Please design the arm that links a car jack's base to its elbow. Two identical ones face each other, one turned end for end, and must keep equal angles from 6.5° to 70° above level without any other linkage.

Take the base pivot as datum:
- a 9.35 mm rivet, with the twin's pivot 31 mm away;
- base walls 34.2 mm apart inside, floor 20 mm below, 4 mm inside bends between them;
- elbow 150 mm away, on a 19.5 mm pin;
- the upper arm, 28 mm wide, swings on the same pin and nests inside this arm when closed;
- a level 12 mm screw crosses the pin. On it, a 26 mm bearing sits 14.8 to 20.6 mm outboard of the pin's centre.

The arm carries 11.2 kN in compression. It lives in a damp boot. Yearly need: 400,000.

Equal angles without a linkage means the two arms must gear together, so I cut the teeth into the arm's own walls. Each wall has three, at a pitch radius of 15.5 mm, half the pivot spacing. The two walls are half a pitch apart, which lets identical arms mesh. One tooth is shortened to a 17 mm radius to pass the base's bends.

The arm is a channel of 2.5 mm S355, 33.6 mm wide, open upward to take the upper arm. It comes from a progressive die, with two 8 mm pilot holes in the web, and is painted. The thrust runs above the section's centre, so the free edge is pressed hardest, to about 180 MPa at the neck. Beyond the neck I flare that edge outward by 30° to stiffen it.

At the elbow, ears of 14.5 mm radius leave 4.65 mm round a 19.7 mm hole. The web stops 6 mm short of the pin's centre and is notched, because the bearing swings into that space at 70°.

The part in CadQuery (millimetres):

```python
"""Lower arm."""

from math import acos, cos, degrees, hypot, radians, sin, sqrt, tan
import cadquery as cq


def polar(r, angle):
    """Vector of length r at an angle in degrees."""
    return cq.Vector(r * cos(radians(angle)), r * sin(radians(angle)))


ARM = 150  # pivot to elbow
PIVOT_X = 15.5  # half the rivet spacing, and the pitch radius of the teeth
SIDE_PLAY = 0.3  # between painted walls
ARM_T, ARM_BEND = 2.5, 3  # one bend radius from end to end
UPPER_W = 28
LOWER_W = UPPER_W + 2 * (SIDE_PLAY + ARM_T)
WEB_Z, WEB_START = -14.5, -8  # the web's back and inner end, from the pivot
WALL_Z = WEB_Z + ARM_T + ARM_BEND  # where the flat of a wall begins
TAPER = 1.6  # the line of the pivots against the web
EAR = polar(ARM, TAPER)
EAR_R = 14.5
EAR_FOOT = EAR.x + sqrt(EAR_R**2 - (EAR.y - WALL_Z) ** 2)
NECK_Z, STEP_X = 9.5, 32  # the free edge is cut back beside the teeth
LOWER_CUT = (EAR_FOOT, EAR.x - 6)
NOTCH = 4
WEB_HOLE_D, WEB_HOLES = 8, (12, 128)  # the die's pilots
FLARE, FLARE_BEND, FLARE_LEG = 30, 2, 2.6  # the lower arms' stiffened edges
FLARE_L, FLARE_SLOPE = 110, 2.5
FLARE_WAY = polar(1, FLARE_SLOPE)
FLARE_OUT = polar(1, FLARE_SLOPE + 90)
FLARE_END = cq.Vector(STEP_X, NECK_Z) + FLARE_WAY * FLARE_L
LANCE = 0.1  # the flares end at a lanced slit and not in a blend
TOOTH_STEP, FIRST_TOOTH = 45, 85
PRESSURE_ANGLE, BACKLASH = 30, 0.3
ROOT_R, TIP_R, CORNER_R = 12, 18.5, 1.2
STUB_R = 17  # the last tooth is short, to pass the bends of the base
RIVET_HOLE = 9.5
PIN_HOLE = 19.7


def channel(plane, width, t, bend):
    """Section of the web and its two bends, up to the flat of the walls."""
    flat = width / 2 - t - bend
    left, right = cq.Vector(-flat, WALL_Z), cq.Vector(flat, WALL_Z)
    return (
        plane.moveTo(-width / 2, WALL_Z)
        .threePointArc(left + polar(bend + t, -135), (-flat, WEB_Z))
        .lineTo(flat, WEB_Z)
        .threePointArc(right + polar(bend + t, -45), (width / 2, WALL_Z))
        .lineTo(width / 2 - t, WALL_Z)
        .threePointArc(right + polar(bend, -45), (flat, WEB_Z + t))
        .lineTo(-flat, WEB_Z + t)
        .threePointArc(left + polar(bend, -135), (-width / 2 + t, WALL_Z))
        .close()
    )


def lip(plane, t, bend, angle, leg):
    """Section of a lip: the sheet arrives along +y between x = -t and 0, and turns toward +x."""
    centre = cq.Vector(bend, 0)
    inner = centre + polar(bend, 180 - angle)
    outer = centre + polar(bend + t, 180 - angle)
    way = polar(leg, 90 - angle)
    return (
        plane.moveTo(0, 0)
        .threePointArc(centre + polar(bend, 180 - angle / 2), inner)
        .lineTo(inner.x + way.x, inner.y + way.y)
        .lineTo(outer.x + way.x, outer.y + way.y)
        .lineTo(outer.x, outer.y)
        .threePointArc(centre + polar(bend + t, 180 - angle / 2), (-t, 0))
        .close()
    )


def tooth(plane, tip_r):
    """One involute tooth along +x; it keeps its full width down to the root."""
    base_r = PIVOT_X * cos(radians(PRESSURE_ANGLE))

    def involute(r):
        return degrees(tan(acos(base_r / r)) - acos(base_r / r))

    half = TOOTH_STEP / 4 - degrees(BACKLASH / 4 / PIVOT_X) + involute(PIVOT_X)
    base, pitch, tip = [polar(r, half - involute(r)) for r in (base_r, PIVOT_X, tip_r)]
    return (
        plane.moveTo(0, -base.y)
        .lineTo(0, base.y)
        .lineTo(base.x, base.y)
        .threePointArc(pitch, tip)
        .lineTo(tip.x, -tip.y)
        .threePointArc((pitch.x, -pitch.y), (base.x, -base.y))
        .close()
    )


def arm_wall(side):
    """A side wall, from its sector to its ear. The two sides' teeth are half a pitch apart, so two like arms mesh."""
    first, last_r = (FIRST_TOOTH, TIP_R) if side < 0 else (FIRST_TOOTH + TOOTH_STEP / 2, STUB_R)
    shoulder = FLARE_END + FLARE_OUT * (EAR.y + EAR_R - FLARE_END.y)
    plane = cq.Workplane("XZ", origin=(0, side * LOWER_W / 2, 0))
    depth = side * ARM_T  # inward from the outer face
    wall = (
        plane.moveTo(WEB_START, WEB_Z)
        .lineTo(EAR.x, WEB_Z)
        .lineTo(EAR.x, EAR.y + EAR_R)
        .lineTo(shoulder.x, shoulder.y)
        .lineTo(FLARE_END.x, FLARE_END.y)
        .lineTo(STEP_X, NECK_Z)
        .lineTo(0, NECK_Z)
        .lineTo(WEB_START, 0)
        .close()
        .extrude(depth)
    )
    wall = wall.union(plane.circle(ROOT_R).extrude(depth))
    for n, tip_r in enumerate((TIP_R, TIP_R, last_r)):
        blank = tooth(plane, tip_r).extrude(depth)
        wall = wall.union(blank.rotate((0, 0, 0), (0, -1, 0), first + n * TOOTH_STEP))
    wall = (
        wall.edges("|Y")
        .filter(lambda e: round(hypot(e.Center().x, e.Center().z), 1) in (ROOT_R, STUB_R, TIP_R))
        .fillet(CORNER_R)
    )
    below = cq.Workplane("XY", origin=(0, 0, WALL_Z)).rect(3 * ARM, 2 * LOWER_W).extrude(-ARM)
    return (
        wall.union(plane.pushPoints([(EAR.x, EAR.y)]).circle(EAR_R).extrude(depth))
        .cut(plane.pushPoints([(EAR.x, EAR.y)]).circle(PIN_HOLE / 2).extrude(depth))
        .cut(plane.circle(RIVET_HOLE / 2).extrude(depth))
        .cut(below)
    )


def arm(width, cut):
    """A channel about its pivot, open toward +z."""
    flat, (bend_end, web_end) = width / 2 - ARM_T - ARM_BEND, cut
    part = channel(cq.Workplane("YZ", origin=(WEB_START, 0, 0)), width, ARM_T, ARM_BEND).extrude(bend_end - WEB_START)
    # The cut edge winds through each bend, from the web's notch up to the ear.
    size = 2 * (ARM_T + ARM_BEND)
    for side in (-1, 1):
        part = part.cut(
            cq.Workplane("YZ", origin=(web_end, side * flat, WALL_Z))
            .moveTo(-side * size / 2, -size / 2)
            .rect(size, size)
            .twistExtrude(bend_end - web_end, side * 90)
        )
    notch = (
        cq.Workplane("XY")
        .moveTo(web_end, -flat)
        .threePointArc((web_end - NOTCH, 0), (web_end, flat))
        .lineTo(bend_end, flat)
        .lineTo(bend_end, -flat)
        .close()
        .extrude(-WEB_Z, both=True)
    )
    holes = (
        cq.Workplane("XY")
        .pushPoints([(x, 0) for x in WEB_HOLES])
        .circle(WEB_HOLE_D / 2)
        .extrude(-WEB_Z, both=True)
    )
    part = part.cut(notch).cut(holes)
    for side in (-1, 1):
        part = part.union(arm_wall(side))
    return part


way = (FLARE_WAY.x, 0, FLARE_WAY.y)
flare_plane = cq.Workplane(cq.Plane(origin=(STEP_X, LOWER_W / 2, NECK_Z), xDir=(0, 1, 0), normal=way))
flare = lip(flare_plane, ARM_T, FLARE_BEND, FLARE, FLARE_LEG).extrude(FLARE_L - LANCE)

result = arm(LOWER_W, LOWER_CUT).union(flare).union(flare.mirror("XZ"))
```
